One side of our mower carries a 16 l petrol tank, and this piece closes its top and its outer side. Measure x outward from the machine's middle, y along the tank from its centre, and z from the ground.

The other pieces are aluminium sheet. The floor ends at x 488, with its underside at z 318. The inner wall stands at x 315 to 317 and ends at z 521. The end plates' inner faces are at y ±235.

A filler pipe with a 42 mm bore meets the outer side at y 0, z 488. Two vent spigots with 22 mm shanks stand on top at x 402, y ±210, so that one stays clear of petrol on a slope. Keep within x 495 and z 530.

It must stay petrol-tight through engine vibration and knocks. 150 a year.

Top and outer side could be two sheets, but then a long weld would run along the upper edge, right beside the filler. I fold them from one sheet instead, and that seam disappears.

The sheet is 2 mm 5052, which bends to a 2 mm inside radius and welds to the rest of the tank. The roof lies on the inner wall at z 521. The outer side drops from the bend to z 318 and touches the floor's edge at x 488, so every remaining joint can be welded from outside. The piece is 470 mm long and fits between the end plates.

The laser cuts the blank with its three openings before bending: 42.3 mm for the filler in the side and 22.3 mm for each vent in the roof. The extra 0.3 mm lets the vent spigots drop in and locate themselves for welding. No special die is needed, which suits 150 a year.

The model, in FreeCAD:

```python
"""Fuel tank roof."""

from math import cos, radians, sin
import FreeCAD as App
import Part
from FreeCAD import Vector

CUT = 0.3  # a laser-cut hole over what goes into it
FUEL_TANK = (315, 490, 470, 205)
TANK_Z = 318
TANK_T = 2
FILLER_BORE = 42
FILLER_Z = 488
FUEL_VENTS = [(402, -210), (402, 210)]


def polar(r, angle, about=(0, 0)):
    return about[0] + r * cos(radians(angle)), about[1] + r * sin(radians(angle))


near, far, long, high = FUEL_TANK
top = TANK_Z + high
bend = (far - 2 * TANK_T, top - 2 * TANK_T)


def point(x, z):
    return Vector(x, -long / 2, z)


def line(start, end):
    return Part.makeLine(point(*start), point(*end))


def arc(r, start, end):
    """An arc about the middle of the bend."""
    return Part.Arc(*[point(*polar(r, a, bend)) for a in (start, (start + end) / 2, end)]).toShape()


# The section of the sheet: the roof, the bend and its flange
section = Part.Wire([
    line((near, top), (bend[0], top)),
    arc(2 * TANK_T, 90, 0),
    line((far, bend[1]), (far, TANK_Z)),
    line((far, TANK_Z), (far - TANK_T, TANK_Z)),
    line((far - TANK_T, TANK_Z), (far - TANK_T, bend[1])),
    arc(TANK_T, 0, 90),
    line((bend[0], top - TANK_T), (near, top - TANK_T)),
    line((near, top - TANK_T), (near, top)),
])
part = Part.Face(section).extrude(Vector(0, long, 0))

holes = [Part.makeCylinder((FILLER_BORE + CUT) / 2, TANK_T, Vector(far - TANK_T, 0, FILLER_Z), Vector(1, 0, 0))]
for x, y in FUEL_VENTS:
    holes.append(Part.makeCylinder((22 + CUT) / 2, TANK_T, Vector(x, y, top - TANK_T)))

result = part.cut(holes)
Part.show(result)
```
